- The bottom of a chiller's coolant tank, holding 1.45 L of water-glycol or ethanol at −40 to 35 °C. The liquid stands 97 mm deep; the tank is vented.
- Datum: the tank's axis. The round wall on top is 140 mm across outside and 1 mm thick.
- Four stainless fittings enter from below, each with a spigot 1.5 mm long above a shoulder.
- Outlet and return have 10 mm spigots and 12 mm shoulders. The outlet is on the axis, the return 28 mm right and 39 mm back.
- Two sensor bosses have 22 mm spigots and 24 mm shoulders: one 43 mm right and 25 mm forward, one 5 mm right and 50 mm forward.
- Three M4 studs underneath, evenly spaced at 55 mm radius, carry the tank.
- Baffles stand inside, over outlet and return.
- All joints must be tight for life.
- 600 a year.

A plain disc is enough. The liquid weighs about 15 N, shared by three studs, so there is no load that calls for a dished or ribbed floor. I cut it by laser from 304 sheet, which withstands both coolants and can be TIG-welded to wall and fittings.

The 1.5 mm thickness equals the length of the spigots. They end flush with the inside, so no rim stands round the outlet to hold back liquid when the tank is drained.

The holes are 10.2 and 22.2 mm, 0.2 mm over the spigots. The fittings drop in by hand, and their shoulders cover the gap and set them square before welding.

At 140 mm the disc ends level with the wall's outer face, which gives the torch an open corner all round. The foremost sensor hole still leaves almost 8 mm to the wall's inside. The studs are welded to the underside and need no holes that could leak.

The model, in build123d:

```python
"""Tank floor."""

from build123d import *

PLATE = 1.5
TANK_D = 140
OUTLET, RETURN, PROBE, LEVEL = (0, 0), (28, 39), (43, -25), (5, -50)
STUB_D = 12
BOSS_D = 24
WELD_STEP, WELD_PLAY = 2, 0.2  # each fitting's spigot is this much smaller than its shoulder, and its hole this much larger
LOW = (Align.CENTER, Align.CENTER, Align.MIN)


def holes(places, d, depth=4):
    with Locations(*places):
        Cylinder(d / 2, 2 * depth, mode=Mode.SUBTRACT)


def seat(d):
    return d - WELD_STEP + WELD_PLAY


d = TANK_D
t = PLATE
openings = [((OUTLET, RETURN), seat(STUB_D)), ((PROBE, LEVEL), seat(BOSS_D))]

with BuildPart() as part:
    Cylinder(d / 2, t, align=LOW)
    for places, size in openings:
        holes([Pos(p) for p in places], size, t)

result = part.part
```
